Design the sliding contact of a linear position sensor. It rides on a plastic rod and bridges two printed strips, one carbon and one silver, so that a controller can read the rod's position.

- Seat: a flat face with two 0.8 mm plastic studs, 1.6 mm apart across the stroke. They are melted over the contact to hold it, into heads 1.45 mm wide and 0.5 mm high.
- The strips face the seat at 0.93 mm, give or take 0.2 mm. Each is 1.5 mm wide; their centres are 1.8 mm apart.
- Contact must fall 5.1 to 7.1 mm behind the studs, to stay on the strips over the 20 mm stroke.
- Room: 3.5 mm across the strips, 9 mm along them.
- At least 0.05 N on each contact point, both ways of travel, without scraping the print.
- Signal current only; greased machinery is nearby.
- 20,000 a year.

The contact has to stay springy in a gap that varies by 0.2 mm either way, which calls for long, thin fingers. It is stamped from 0.12 mm phosphor bronze and plated with hard gold over nickel, so that a light signal contact stays clean.

Each strip gets two fingers 0.55 mm wide, so one can lift over a speck while the other still reads. Their straight part is 5.1 mm long and rises at 9°. The crest is rounded at 0.5 mm and the tip turns away, so it slides both ways without digging in. It touches about 6.3 mm behind the studs.

The fingers are formed to stand 0.5 mm higher when free, where they rise at 14.6°; the program draws them pressed onto the strips, at 9°. Each then presses with 3 × 110,000 × 7.9×10⁻⁵ × 0.5 / 5.3³ = 0.09 N, and about 0.05 N in the widest gap. The pad has two 0.9 mm holes for the studs.

The part in FreeCAD (millimetres):

```python
"""Wiper. A pad on the rod's studs with two sprung fingers for each strip; they point to the rear, which is +x.

z = 0 is the seat, and the studs stand at x = 0.9. The fingers are drawn pressed onto the strips, 0.93 from the seat.
Form them to rise at 14.6 degrees instead of 9: free, they then stand 0.5 higher.
"""

import math
import FreeCAD as App
import Part
from FreeCAD import Vector

BARREL_W = 11
WALL = 1
BORE_Y = BARREL_W / 2 - WALL
TRACK_T = 0.4
PRINT_T = 0.02
TRACK_FACE = BORE_Y - TRACK_T
STRIPS_APART = 1.8
WIPER_Y = 3.15
WIPER_T = 0.12
WIPER_ROOT = 1.8
FINGER_W, FINGER_SLIT, FINGER_RISE, FINGER_FALL, FINGER_R, FINGER_HEEL, FINGER_TIP = 0.55, 0.2, 9, 20, 0.5, 0.2, 0.3
WIPER_W = STRIPS_APART + FINGER_SLIT + 2 * FINGER_W
STUDS = [(WIPER_ROOT / 2, y) for y in (-0.8, 0.8)]
STUD_HOLE = 0.9


def finger_length():
    """The straight part of a finger whose crest lies on the track."""
    a, height = math.radians(FINGER_RISE), TRACK_FACE - PRINT_T - WIPER_Y
    return (height - WIPER_T - (2 * FINGER_R + WIPER_T) * (1 - math.cos(a))) / math.sin(a)


def along(angle):
    """The direction in the side view that rises at this angle."""
    a = math.radians(angle)
    return Vector(math.cos(a), 0, math.sin(a))


def normal(angle):
    """The direction square to along(angle), on its upper side."""
    return along(angle + 90)


def finger_side(offset):
    """The points of a finger's side view, this far above its middle line."""
    root = Vector(WIPER_ROOT, 0, WIPER_T / 2)
    heel = root + Vector(FINGER_HEEL, 0, 0)
    rise_centre = heel + normal(0) * middle
    rise_mid = rise_centre - normal(FINGER_RISE / 2) * middle
    rise = rise_centre - normal(FINGER_RISE) * middle
    arm = rise + along(FINGER_RISE) * finger_length()
    crest_centre = arm - normal(FINGER_RISE) * middle
    crest_angle = (FINGER_RISE - FINGER_FALL) / 2
    crest_mid = crest_centre + normal(crest_angle) * middle
    crest = crest_centre + normal(-FINGER_FALL) * middle
    tip = crest + along(-FINGER_FALL) * FINGER_TIP
    return [
        root + normal(0) * offset,
        heel + normal(0) * offset,
        rise_mid + normal(FINGER_RISE / 2) * offset,
        rise + normal(FINGER_RISE) * offset,
        arm + normal(FINGER_RISE) * offset,
        crest_mid + normal(crest_angle) * offset,
        crest + normal(-FINGER_FALL) * offset,
        tip + normal(-FINGER_FALL) * offset,
    ]


middle = FINGER_R + WIPER_T / 2
fingers = [(strip * STRIPS_APART + twin * (FINGER_W + FINGER_SLIT)) / 2 for strip in (-1, 1) for twin in (-1, 1)]

pad = Part.makeBox(WIPER_ROOT, WIPER_W, WIPER_T, Vector(0, -WIPER_W / 2, 0))
for x, y in STUDS:
    pad = pad.cut(Part.makeCylinder(STUD_HOLE / 2, WIPER_T + 2, Vector(x, y, -1)))

# out along the lower side, back along the upper one
lower, upper = finger_side(-WIPER_T / 2), finger_side(WIPER_T / 2)[::-1]
edges = []
for p, end in ((lower, upper[0]), (upper, lower[0])):
    edges += [
        Part.makeLine(p[0], p[1]),
        Part.Arc(p[1], p[2], p[3]).toShape(),
        Part.makeLine(p[3], p[4]),
        Part.Arc(p[4], p[5], p[6]).toShape(),
        Part.makeLine(p[6], p[7]),
        Part.makeLine(p[7], end),
    ]
profile = Part.Face(Part.Wire(edges))
finger = profile.extrude(Vector(0, FINGER_W, 0))

wiper = pad.fuse([finger.translated(Vector(0, y - FINGER_W / 2, 0)) for y in fingers])

result = wiper.removeSplitter()
Part.show(result)
```
